We need a soft seat for a round-bottomed glass vacuum flask inside a steel casing. Take the casing's floor as zero height.

The flask's bottom is a sphere of R57.5 with its centre 93.2 above the floor. From its lowest point hangs a sealed glass stem of Ø10, blended into the sphere within Ø17 and ending 15.7 above the floor. Nothing may touch that stem: if it breaks, the vacuum is lost.

The casing's bore is Ø123.2, but a groove near the floor narrows it to about Ø122. Your piece goes in from above and should keep the flask centred. It carries 20 N with the flask full. It stays near room temperature, with an occasional splash of liquid nitrogen. Yearly need: 300.

Glass on metal would bear at a few points, so the seat is closed-cell polyethylene foam, which spreads the load and takes up no water. A mould isn't worth having for 300, so it is routed from plank with everything reached from the top.

The pad is Ø122, which just fills the narrow place at the groove, and 50 high. The cup takes the flask's own R57.5 and comes out 14.3 deep and 76 across at the top. That is enough slope to centre the flask.

A Ø24 hole runs right through and leaves 7 mm round the stem. The ring of foam that remains under the glass has π × (37.95² − 12²) = 4,070 mm² in plan, so 20 N presses with about 5 kPa. At least 35 mm of foam lies below the flask to soften a knock.

The part in OpenSCAD (millimetres):

```openscad
// Buffer. Foam pad with a cup for the flask and a relief round its tip

$fn = 192;
eps = 0.01;

FLOOR_Z = 6.8;
RIM_Z = 300;
FLASK_R = 57.5;
MOUTH_R = 45;
DEWAR_DEPTH = 245;
FLASK_H = DEWAR_DEPTH - MOUTH_R;  // from the centre of the round bottoms to the rim
BOWL_Z = RIM_Z - FLASK_H;
BUFFER_R = 61;
BUFFER_H = 50;
RELIEF_R = 12;
CUP_Z = BOWL_Z - FLOOR_Z;

module buffer() {
    difference() {
        cylinder(r = BUFFER_R, h = BUFFER_H);
        translate([0, 0, CUP_Z])
            sphere(r = FLASK_R);
        translate([0, 0, -eps])
            cylinder(r = RELIEF_R, h = BUFFER_H + 2 * eps);
    }
}

buffer();
```
